- First wheel of a belt reduction inside a robot's wrist. It turns 1.5 times for each turn of a 36-tooth pulley, 149.7 mm away.
- Belt: HTD 5M, 9 mm wide, its middle 69 mm from the wrist's middle plane.
- The large pulley guides the belt only on its outer side, next to the cover.
- Shaft: 17 mm with an involute spline of 32 teeth, module 0.5. It ends 75 mm from the middle plane, and the cover lies at 76 mm.
- The pocket round the shaft narrows to a radius of 26 mm toward the cover.
- Torque 3.5 N m at peak, reversing many times a minute; about 4,400 rpm.
- Dry case; 300 a year.

A ratio of 1.5 to 36 teeth means 24 teeth, 37 mm over the tips. The belt's back then runs at a radius of 20.2 mm, about 6 mm clear of the pocket. At peak torque it pulls 3.5 N m / 19.1 mm = 183 N.

The single flange, 41 mm across, is on the inner side, because the large pulley guards the outer one. The belt can so be put on from the cover's side. A width of 12 mm centres the belt and ends flush with the shaft.

The drive reverses constantly, so the bore is splined: the load is shared by 32 teeth. About 8 mm of metal remains between spline and belt grooves. An M4 set screw, reached through a groove, fixes the pulley along the shaft.

It is turned from 7075 for hard teeth at low inertia. The belt grooves are milled, and the part is anodised.

The part in build123d (millimetres):

```python
"""Small pulley. z = 0 is its flanged end, 63 mm from the wrist's middle plane; z runs toward the cover."""

import math
from typing import NamedTuple
from build123d import *

WAYS = {"+X": (1, 0, 0), "-X": (-1, 0, 0), "+Y": (0, 1, 0), "-Y": (0, -1, 0), "+Z": (0, 0, 1), "-Z": (0, 0, -1)}
PITCH = {3: 0.5, 4: 0.7, 5: 0.8, 6: 1, 8: 1.25, 10: 1.5, 12: 1.75, 20: 2.5}  # ISO 261
LEAD_IN = 0.5
PLAY = 0.04  # half of it is added to the hub's spline, across its diameter and to the width of its gaps
CUT = Mode.SUBTRACT


def facing(way, x=0, y=0, z=0, across=None):
    """The plane through a point that looks along an axis."""
    return Plane((x, y, z), WAYS[across or ("+Z" if "X" in way else "+X")], WAYS[way])


def polar(radius, angle):
    return radius * math.cos(math.radians(angle)), radius * math.sin(math.radians(angle))


def circle_of(count, diameter, start=0):
    return [polar(diameter / 2, start + 360 * k / count) for k in range(count)]


class Bolts(NamedTuple):
    """A pattern of cap screws on a joint face, which looks toward their heads."""
    points: list
    m: int
    grip: float
    length: float
    plane: Plane = Plane.XY
    fine: float = 0

    def on(self, plane):
        return self._replace(plane=plane)

    @property
    def pitch(self):
        return self.fine or PITCH[self.m]

    @property
    def depth(self):
        return math.ceil(self.length - self.grip + 2 * self.pitch)


class Key(NamedTuple):
    """A square parallel key to DIN 6885 A, and the depths of its seat and keyway."""
    width: float
    length: float
    in_shaft: float
    in_hub: float


class Motor(NamedTuple):
    """z = 0 is the flange's face; the shaft points up. Sockets stand on the +y side, at (x, z)."""
    side: float
    length: float
    spigot: float
    shaft: float
    shaft_length: float
    bolts: Bolts
    sockets: list
    socket_way: str
    plug: int


WRIST_MOTOR = Motor(72, 148, 60, 14, 30, Bolts(circle_of(4, 75, 45), 5, 8, 16), [(-14, -128), (14, -128)], "+Z", 17)
SET_SCREW = (4, 5)
KEY, MOTOR_KEY = Key(3, 10, 1.8, 1.4), Key(5, 12, 3, 2.3)
SPLINE_TEETH, SPLINE_MODULE, SPLINE_ANGLE, SPLINE_SHIFT = {15: 28, 17: 32, 25: 48}, 0.5, 20, 0.8


def key_for(diameter):
    """None on the splined sizes."""
    return {8: KEY, WRIST_MOTOR.shaft: MOTOR_KEY}.get(diameter)


BELT_PITCH = 5
PULLEY_WIDTH = 12
PULLEY_FLANGE = 1
PITCH_LINE = 0.57
GROOVE_WIDTH = 3.3
GROOVE_DEPTH = 2.2


def pitch_radius(teeth):
    return teeth * BELT_PITCH / (2 * math.pi)


PULLEYS = {"motor": (30, 14), "outer tube": (30, 25), "middle tube": (30, 15), "wrist": (30, 17), "small": (24, 17), "large": (36, 8)}  # teeth, bore
PULLEY_SCREW_Z, KIDNEY = PULLEY_WIDTH / 2, (17, 8, 70)  # slots in the large pulley: radius, width, angle
PULLEY_NOSE = (28, 3, 0.2)


def outline(points, plane=Plane.XY):
    """A closed outline; a third number rounds that corner."""
    with BuildSketch(plane) as sketch:
        Polygon(*[p[:2] for p in points], align=None)
        for x, y, radius in (p for p in points if len(p) == 3):
            fillet(sketch.vertices().sort_by_distance((x, y, 0))[0], radius)
    return sketch.sketch


def rounded_plate(plane, width, height, radius=0):
    with BuildSketch(plane) as sketch:
        RectangleRounded(width, height, radius) if radius else Rectangle(width, height)
    return sketch.sketch


def at(plane, x, y):
    return Plane(plane.from_local_coords((x, y, 0)), plane.x_dir, plane.z_dir)


def turned(plane, points, mode=Mode.ADD):
    """Revolves (radius, height) points about the plane's normal."""
    revolve(outline(points, Plane(plane.origin, plane.x_dir, -plane.y_dir)), Axis(plane.origin, plane.z_dir), mode=mode)


def rod(plane, diameter, low, high, mode=Mode.ADD, points=((0, 0),)):
    with Locations(*[at(plane.offset((low + high) / 2), *p) for p in points]):
        Cylinder(diameter / 2, abs(high - low), mode=mode)


def slab(plane, width, height, low, high, radius=0, mode=Mode.ADD, taper=0):
    extrude(rounded_plate(plane.offset(low), width, height, radius), high - low, taper=taper, mode=mode)


def radial(z, radius, way="+X"):
    return facing(way, *(radius * Vector(WAYS[way]) + Vector(0, 0, z)))


def stepped(start, steps, side, lead=LEAD_IN):
    """The (radius, z) line of steps, with a lead-in on each corner that stands out. side: 1 outside, -1 in a bore."""
    line, low = [], start
    for k, (diameter, high) in enumerate(steps):
        r = diameter / 2
        before, after = (min(side * (diameter - steps[j][0]) / 2, lead) if 0 <= j < len(steps) else lead for j in (k - 1, k + 1))
        line += [(r - side * before, low), (r, low + lead)] if before > 0 else [(r, low)]
        line += [(r, high - lead), (r - side * after, high)] if after > 0 else [(r, high)]
        low = high
    return [point for k, point in enumerate(line) if k == 0 or math.dist(point, line[k - 1]) > 1e-6]


def spline_outline(size, root, tip, play=0):
    """The shaft's teeth between two radii, with a gap on +x; play widens them, for a hub. The flanks are drawn as chords"""
    teeth, pressure = SPLINE_TEETH[size], math.radians(SPLINE_ANGLE)
    pitch = SPLINE_MODULE * teeth / 2
    involute = lambda r: math.tan(a := math.acos(pitch * math.cos(pressure) / r)) - a
    half = lambda r: math.degrees((math.pi / 2 + 2 * SPLINE_SHIFT * math.tan(pressure)) / teeth + involute(pitch) - involute(r) + play / size)
    return [polar(r, 360 * (k + 0.5) / teeth + side * half(r)) for k in range(teeth) for side, r in ((-1, root), (-1, tip), (1, tip), (1, root))]


def hub_spline(size):
    return spline_outline(size, size / 2 - SPLINE_MODULE, (size + PLAY / 2) / 2, PLAY / 2)


def pilot_bore(size):
    """A hub's bore before it is broached."""
    return size - 2 * SPLINE_MODULE * (size in SPLINE_TEETH)


def broached(bore, low, high):
    """A hub's keyway or spline."""
    if key := key_for(bore):
        slab(facing("+Z", bore / 2), 2 * key.in_hub, key.width, low, high, mode=CUT)
    else:
        extrude(outline(hub_spline(bore), Plane.XY.offset(low)), high - low, mode=CUT)


def set_screw_hole(z, bore, outside):
    rod(radial(z, 0), SET_SCREW[0], bore / 2 - 1, outside / 2 + 1, CUT)


def groove_radius(teeth):
    """Where the centres of the grooves' round bottoms lie."""
    return pitch_radius(teeth) - PITCH_LINE - GROOVE_DEPTH + GROOVE_WIDTH / 2


def pulley_blank(kind):
    teeth, bore = PULLEYS[kind]
    tip = pitch_radius(teeth) - PITCH_LINE
    diameter, length, edge = PULLEY_NOSE
    back = stepped(-length, ((diameter, 0), (2 * (tip + 2), PULLEY_FLANGE)), 1, edge)[:-2] if kind == "outer tube" else [(tip + 2, 0)]
    outside = [*back, (tip + 2, PULLEY_FLANGE), (tip, PULLEY_FLANGE), (tip, PULLEY_WIDTH)]
    return outside, stepped(outside[0][1], ((pilot_bore(bore), PULLEY_WIDTH),), -1)


kind = "small"

teeth, bore = PULLEYS[kind]
outside, inside = pulley_blank(kind)
with BuildPart() as wheel:
    turned(Plane.XY, outside + inside[::-1])
    with BuildSketch(Plane.XY.offset(PULLEY_FLANGE)):
        with PolarLocations(groove_radius(teeth) + 2, teeth):
            SlotCenterToCenter(4, GROOVE_WIDTH)
    extrude(amount=PULLEY_WIDTH, mode=CUT)
    broached(bore, inside[0][1], PULLEY_WIDTH)
    set_screw_hole(PULLEY_SCREW_Z, bore, 2 * pitch_radius(teeth))
    if kind == "large":
        radius, width, angle = KIDNEY
        with BuildSketch():
            for middle in (90, 270):
                SlotArc(Edge.make_circle(radius, start_angle=middle - angle / 2, end_angle=middle + angle / 2), width)
        extrude(amount=PULLEY_WIDTH, mode=CUT)

result = wheel.part
```
